- Turns 7 N m from a gear wheel into 700 N on a rack, reversing, at 19 r/min.
- Heights are from the motor face, along the shaft.
- Wheel: 11 mm bore, 26 to 40 mm, slid on last from the motor's side; parallel key 4 × 4 × 12 mm; retaining ring DIN 471 for 11 mm below it.
- Ball bearing 6001 (12 mm bore) at 40 to 48 mm; ball bearing 6000 (10 mm bore) at 81 to 89 mm.
- Rack: round, 19.94 mm, its axis 19 mm from the shaft's axis at height 70 mm. Module 1.25, 20 degrees, pitch line 8.75 mm from the rack's axis, teeth up to 13.8 mm wide. It must move 62.8 mm a turn.
- A neighbouring wheel leaves 7 mm round the shaft's axis at the lower end.
- 6,000 a year, greased.

62.8 mm a turn at module 1.25 means 16 teeth. A profile shift of +0.2 avoids undercutting and fits the 19 mm distance. The face is 16 mm, wider than the rack's widest tooth.

The pinion is cut into the shaft, which saves a joint at the most loaded point. The steps beside it are 16 and 14 mm, below the 17.4 mm tooth root, so the hob runs out freely. They also form the shoulders for the two bearings.

Flank pressure against the narrow rack teeth is about 950 MPa. The shaft is therefore 16MnCr5, turned, hobbed and case hardened. The journals, 12.01 and 10.01 mm, and the 10.98 mm wheel seat are then ground between centres, with small reliefs at their shoulders.

The keyway is 2.5 mm deep. Even if only the 8.5 mm circle below it counts, 7 N m gives 58 MPa. The ring's groove lies beyond the wheel, where no torque passes.

CAD program (CadQuery, mm):

```python
"""Output shaft."""

import math
import cadquery as cq

MOTOR_PINION_REACH = 14  # at the most; the pinions of such motors end 11 to 14 from the flange
PRESSURE_ANGLE = 20
SECOND_WHEEL = dict(module=0.7, teeth=52, shift=-0.4, face=8, backlash=0.05)
RACK_PINION = dict(module=1.25, teeth=16, shift=0.2, face=16, backlash=0.08)


def pitch_r(gear):
    return gear["module"] * gear["teeth"] / 2 / math.cos(math.radians(gear.get("helix", 0)))


def tip_d(gear):
    return 2 * (pitch_r(gear) + gear["module"] * (1 + gear["shift"]))


def polar(centre, radius, angle):
    return centre[0] + radius * math.cos(math.radians(angle)), centre[1] + radius * math.sin(math.radians(angle))


RACK_Z = 30
MAIN_BEARING = (12, 28, 8, 17.1, 17.7)  # 6001
END_BEARING = (10, 26, 8, 15.1, 15.7)  # 6000
BEARING_GRIP = 0.01  # k6 journals, at their largest
GEAR_GAP = 1
SECOND_WHEEL_Z = MOTOR_PINION_REACH + 2 * GEAR_GAP  # it passes over the end of the motor's pinion
SECOND_PINION_Z = SECOND_WHEEL_Z + SECOND_WHEEL["face"]
FINAL_WHEEL_Z = SECOND_PINION_Z + 2 * GEAR_GAP  # its retaining ring lies between
FINAL_LENGTH = 14
MAIN_BEARING_Z = FINAL_WHEEL_Z + FINAL_LENGTH
MAIN_BOSS_Z = MAIN_BEARING_Z + MAIN_BEARING[2]
SHAFT_CHAMFER = 0.3
FINAL_BORE, FINAL_PLAY = 11, 0.02
KEY_W = 4
KEY_LENGTH = 12
KEY_SHAFT_DEPTH = 2.5
RING_GROOVE_D = 10.5
RING_GROOVE_W = 1.1
RING_LAND = 1.9
OUTPUT_NECK_D, OUTPUT_COLLAR_D = 16, 14
RELIEF_W, RELIEF_DEPTH = 1, 0.1  # round, where a ground seat meets its shoulder
CENTRE_HOLE_D = 3  # 60 degrees, for grinding
CASE_H = 40
END_BEARING_Z = 41


def rise(depth, angle):
    return depth * math.tan(math.radians(angle))


def level(z):
    return cq.Workplane("XY", origin=(0, 0, z))


def turned(profile):
    """A solid of revolution from (diameter, z) corners, about the Z axis."""
    return cq.Workplane("XZ").polyline([(d / 2, z) for d, z in profile]).close().revolve(360, (0, 0), (0, 1))


def gear_section(plane, gear):
    """Transverse section of an involute gear, with a tooth on +x, drawn on the workplane."""
    m, z, shift = gear["module"], gear["teeth"], gear["shift"]
    cos_helix = math.cos(math.radians(gear.get("helix", 0)))
    alpha = math.atan(rise(1, PRESSURE_ANGLE) / cos_helix)
    pitch, tip = pitch_r(gear), tip_d(gear) / 2
    base, root = pitch * math.cos(alpha), tip - 2.25 * m
    thickness = m / cos_helix * (math.pi / 2 + rise(2 * shift, PRESSURE_ANGLE)) - gear["backlash"]
    involute = lambda a: math.tan(a) - a
    half = lambda r: math.degrees(thickness / 2 / pitch + involute(alpha) - involute(math.acos(min(base / r, 1))))
    radii = [root + m / 4 + (tip - root - m / 4) * k / 4 for k in range(5)]
    point = lambda r, angle: polar((0, 0), r, angle)
    section = plane.moveTo(*point(radii[0], -half(radii[0])))
    for k in range(z):
        a, b = 360 * k / z, 360 * (k + 1) / z
        section = (
            section.spline([point(r, a - half(r)) for r in radii[1:]], includeCurrent=True)
            .threePointArc(point(tip, a), point(tip, a + half(tip)))
            .spline([point(r, a + half(r)) for r in radii[-2::-1]], includeCurrent=True)
            .threePointArc(point(root, (a + b) / 2), point(radii[0], b - half(radii[0])))
        )
    return section.close()


def stepped(steps, z):
    """The (diameter, z) outline of a shaft from z upward through (diameter, top, chamfer) steps; each outer corner has its step's chamfer."""
    profile = []
    for k, (d, top, c) in enumerate(steps):
        below, above = steps[k - 1][0] if k else 0, steps[k + 1][0] if k + 1 < len(steps) else 0
        profile += [(d - 2 * c, z), (d, z + c)] if c and d - 2 * c > below else [(d, z)]
        profile += [(d, top - c), (d - 2 * c, top)] if c and d - 2 * c > above else [(d, top)]
        z = top
    return profile


OUTPUT_Z = FINAL_WHEEL_Z - RING_GROOVE_W - RING_LAND
RACK_PINION_Z = CASE_H + RACK_Z - RACK_PINION["face"] / 2
OUTPUT_STEPS = [
    (FINAL_BORE - FINAL_PLAY, MAIN_BEARING_Z + 0.3, 0.5),
    (MAIN_BEARING[0] + BEARING_GRIP, MAIN_BOSS_Z, 0.2),
    (OUTPUT_NECK_D, RACK_PINION_Z, SHAFT_CHAMFER),
    (tip_d(RACK_PINION), RACK_PINION_Z + RACK_PINION["face"], 0.8),
    (OUTPUT_COLLAR_D, CASE_H + END_BEARING_Z, SHAFT_CHAMFER),
    (END_BEARING[0] + BEARING_GRIP, CASE_H + END_BEARING_Z + END_BEARING[2], 0.5),
]
OUTPUT_GROUND = (0, 1, 5)
KEY_Z = FINAL_WHEEL_Z + FINAL_LENGTH / 2
KEY_FLOOR = FINAL_BORE / 2 - KEY_SHAFT_DEPTH


def reliefs(steps, ground):
    """Root diameter and z of the relief at each ground step's shoulder, which lies toward the pinion."""
    pinion = steps.index(max(steps))
    return [(steps[k][0] - 2 * RELIEF_DEPTH, steps[k][1] - RELIEF_W / 2 if k < pinion else steps[k - 1][1] + RELIEF_W / 2) for k in ground]


def pinion_shaft(steps, ground, z, gear, gear_z):
    """A stepped shaft with the pinion's teeth cut into its largest step."""
    outline = [(d / 2, h) for d, h in [(0, z), *stepped(steps, z), (0, steps[-1][1]), (0, z)]]
    profile = (
        cq.Sketch()
        .polygon(outline)
        .push([(d / 2 + 1.5 * RELIEF_W, h) for d, h in reliefs(steps, ground)])
        .slot(2 * RELIEF_W, RELIEF_W, mode="s")
    )
    blank = cq.Workplane("XZ").placeSketch(profile).revolve(360, (0, 0), (0, 1))
    tooth_gaps = gear_section(level(gear_z).circle(tip_d(gear)), gear).extrude(gear["face"])
    return blank.cut(tooth_gaps)


shaft = pinion_shaft(OUTPUT_STEPS, OUTPUT_GROUND, OUTPUT_Z, RACK_PINION, RACK_PINION_Z)
shaft = shaft.cut(level(FINAL_WHEEL_Z).circle(FINAL_BORE).circle(RING_GROOVE_D / 2).extrude(-RING_GROOVE_W))
shaft = shaft.cut(
    cq.Workplane("YZ", origin=(KEY_FLOOR, 0, 0)).center(0, KEY_Z).slot2D(KEY_LENGTH, KEY_W, 90).extrude(KEY_W)
)
for z, way in ((OUTPUT_Z, 1), (OUTPUT_STEPS[-1][1], -1)):
    shaft = shaft.cut(turned([(0, z), (CENTRE_HOLE_D, z), (0, z + way * rise(CENTRE_HOLE_D / 2, 60))]))

result = shaft
```
